- Ring that keeps a thin crossed roller bearing in its housing and carries the seal in front of it. A robot wrist has two, so 80 a year.
- Housing: 94 mm round, with eight M3 threads on an 84 mm circle.
- Bearing: outer ring 76 mm, shimmed to stand 0.03 mm proud of the housing face. Its rollers run on a 68 mm circle, and the inner ring must stay free.
- Seal: 71 mm outside, 3 mm wide, running on a 65 mm journal.
- Another part turns past 5 mm from the housing face.
- Up to 160 N·m tries to tilt the bearing out.
- Grease on one side, welding dust on the other.

Five millimetres to a moving part is the tight limit, so the ring is 4 mm thick and its screws are countersunk flush. That still houses the 3 mm seal.

The 71 mm bore takes the seal and leaves 2.5 mm of ring over the bearing's 76 mm outer ring, well outside the rollers. Because the bearing stands 0.03 mm proud, the screws clamp it before the ring meets the housing. Flange sealant, put on outside the bearing, closes that joint to grease and dust. The outside is 94 mm, flush with the housing.

Tilting pushes the bearing against the ring at about 73.5 mm diameter, with 4 × 160 / (8 × 0.0735) = 1090 N at the worst screw. The screws lie further out and the ring levers on its rim, so that screw takes 1090 × (46.7 − 36.75) / (46.7 − 42) = 2300 N. A countersunk M3 of class 10.9 is good for about 0.8 × 5.03 × 830 = 3300 N, so the screws must be of that class, and tightened to about 2600 N each to keep the bearing clamped.

C45 resists dishing between the screws better than aluminium of the same thickness. The ring is turned from hollow bar, drilled and countersunk in a jig, and blackened.

The model, in FreeCAD:

```python
"""Retainer."""

import math
import FreeCAD as App
import Part
from FreeCAD import Vector

THREAD = 3
CLEARANCE = 3.4
SUNK_HEAD = 2.24  # ISO 10642: head over thread

WRIST_SEAL = (65, 71, 3)
WRIST_R = 47
RETAINER_T, RETAINER_CIRCLE = 4, 84
EDGE = 0.3


def bolt_circle(centre, d, count, first=0):
    turns = [math.radians(first + 360 * k / count) for k in range(count)]
    return [centre + Vector(d / 2 * math.cos(t), d / 2 * math.sin(t), 0) for t in turns]


def clear(point, depth):
    """Clearance hole with a countersink, down from the point."""
    lead = (SUNK_HEAD * THREAD - CLEARANCE) / 2
    hole = Part.makeCylinder(CLEARANCE / 2, depth, point - Vector(0, 0, depth))
    sink = Part.makeCone(CLEARANCE / 2, CLEARANCE / 2 + lead, lead, point - Vector(0, 0, lead))
    return hole.fuse(sink)


retainer = Part.makeCylinder(WRIST_R, RETAINER_T).cut(Part.makeCylinder(WRIST_SEAL[1] / 2, RETAINER_T))
rims = [e for e in retainer.Edges if isinstance(e.Curve, Part.Circle)]
retainer = retainer.makeChamfer(EDGE, rims)

for point in bolt_circle(Vector(0, 0, RETAINER_T), RETAINER_CIRCLE, 8):
    retainer = retainer.cut(clear(point, RETAINER_T))

result = retainer
Part.show(result)
```
